- Job: turns a truck's drive unit about a vertical axis, 90 degrees each way at 45 degrees/s, and joins its gearbox to the slewing bearing above.
- Datum: the steering axis.
- Pinion: module 4, 18 teeth, 20 degrees, 36 wide, axis 246 away; its teeth are cut 0.25 thin on the pitch circle; backlash 0.25.
- Above: the bearing's inner ring has 16 threads M12, 40 deep, on a 240 circle. A pilot ring lies between, with a flange 3 thick and a spigot of 209.96 that reaches 10 down into this part.
- Below: a gearbox flange of 370, 25 thick, with M12 x 45 bolts from underneath on a 330 circle. They stand every 45 degrees, except at one place where the gearbox housing is in the way. The gearbox's neck of 189.96 rises through this part and sits in the pilot ring's bore of 190.
- Nothing may stand below the lower face inside the flange.
- Torque 800 N m, peak 1,600; up to 15.5 kN of braking force at the floor, 450 below.
- Indoors, dusty, greased; 30 a year.

The centre distance fixes the tooth count: 2 x 246 / 4 - 18 = 105. The peak tooth force is 1,600 / 0.21 = 7.6 kN.

The pinion's thinning alone gives the backlash of 0.25, so BACKLASH is 0 here and these teeth keep their full 6.28 on the pitch circle. Cut 0.25 thin as well, to 6.03, they would give the mesh 0.5, twice what is asked.

I take a ring of C45, 25 mm thick, cut from plate, bored, drilled and hobbed. C45 can be induction hardened, which the teeth need in dust. The 210 mm bore is ground after hardening, because it centres the gear on the bearing through the pilot ring. The gearbox is centred by its neck, in the pilot ring itself.

The thickness comes from the screws. Sixteen holes are counterbored 20 x 13 from below, so the M12 heads sink beneath the face that the gearbox flange bears on, with 12 mm of steel left under them. The seven gearbox bolts get 20 mm of thread in the ring itself. Braking tilts the unit with 15.5 x 0.45 = 7 kN m, about 12 kN on the worst of these bolts, before the wheel's load relieves it.

CAD program (CadQuery, mm):

```python
"""Steering gear."""

import math
import cadquery as cq


def ring_of(diameter, count, start=0):
    return [(diameter / 2 * math.cos(a), diameter / 2 * math.sin(a)) for a in (math.radians(start + 360 * k / count) for k in range(count))]


CLEAR = {3: 3.4, 4: 4.5, 5: 5.5, 6: 6.6, 8: 9, 10: 11, 12: 13.5, 16: 17.5, 20: 22}  # clearance holes
RING_M = 4
RING_TEETH = 105
RING_T = 25
BACKLASH = 0  # the pinion's teeth alone are cut thin, by 0.25
SLEW_D = 210
SLEW_INNER = ring_of(240, 16)
SLEW_SINK_D = 20
SLEW_SINK = 13
GEARBOX_BOLTS = [spot for k, spot in enumerate(ring_of(330, 8)) if k != 2]


def gear_face(module, teeth):
    """Involute teeth of 20 degrees with the root that a hob leaves, and a gap on +x."""
    pitch, lean, nose = module * teeth / 2, math.radians(20), 0.25 * module
    base, tip, sunk, wide = pitch * math.cos(lean), pitch + module, 1.25 * module - nose, (math.pi * module + 2 * BACKLASH) / 4
    involute = lambda a: math.tan(a) - a

    def under_nose(normal):  # radius, and angle from the middle of the gap
        x, y = sunk / math.tan(normal) + nose * math.cos(normal), pitch - sunk - nose * math.sin(normal)
        return math.hypot(x, y), math.atan2(x, y) + (wide - sunk * math.tan(lean) - nose / math.cos(lean) - sunk / math.tan(normal)) / pitch

    def place(curve, start, s):
        return [cq.Vector(r * math.cos(start + s * a), r * math.sin(start + s * a), 0) for r, a in curve]

    root = [under_nose(math.radians(a)) for a in (90, 60, 40, 30, 24, 20)]
    flank = root[-1:] + [(r, wide / pitch - involute(lean) + involute(math.acos(base / r))) for r in (root[-1][0] + (tip - root[-1][0]) * k / 5 for k in range(1, 6))]
    edges, step = [], 2 * math.pi / teeth
    for gap in (k * step for k in range(teeth)):
        rise = [place(curve, gap, 1) for curve in (root, flank)]
        fall = [place(curve, gap + step, -1) for curve in (root, flank)]
        edges += [
            cq.Edge.makeSpline(rise[0]),
            cq.Edge.makeSpline(rise[1]),
            cq.Edge.makeLine(rise[1][-1], fall[1][-1]),
            cq.Edge.makeSpline(fall[1]),
            cq.Edge.makeSpline(fall[0]),
            cq.Edge.makeLine(fall[0][0], place(root[:1], gap + step, 1)[0]),
        ]
    return cq.Face.makeFromWires(cq.Wire.assembleEdges(edges))


face = gear_face(RING_M, RING_TEETH)
bore = SLEW_D

gear = (
    cq.Workplane("XY")
    .add(face)
    .extrude(RING_T)
    .pushPoints([(0, 0)])
    .circle(bore / 2)
    .cutThruAll()
    .pushPoints(SLEW_INNER)
    .circle(CLEAR[12] / 2)
    .cutThruAll()
    .pushPoints(SLEW_INNER)
    .circle(SLEW_SINK_D / 2)
    .cutBlind(SLEW_SINK)
    .pushPoints(GEARBOX_BOLTS)
    .circle(12 / 2)
    .cutThruAll()
)

result = gear
```
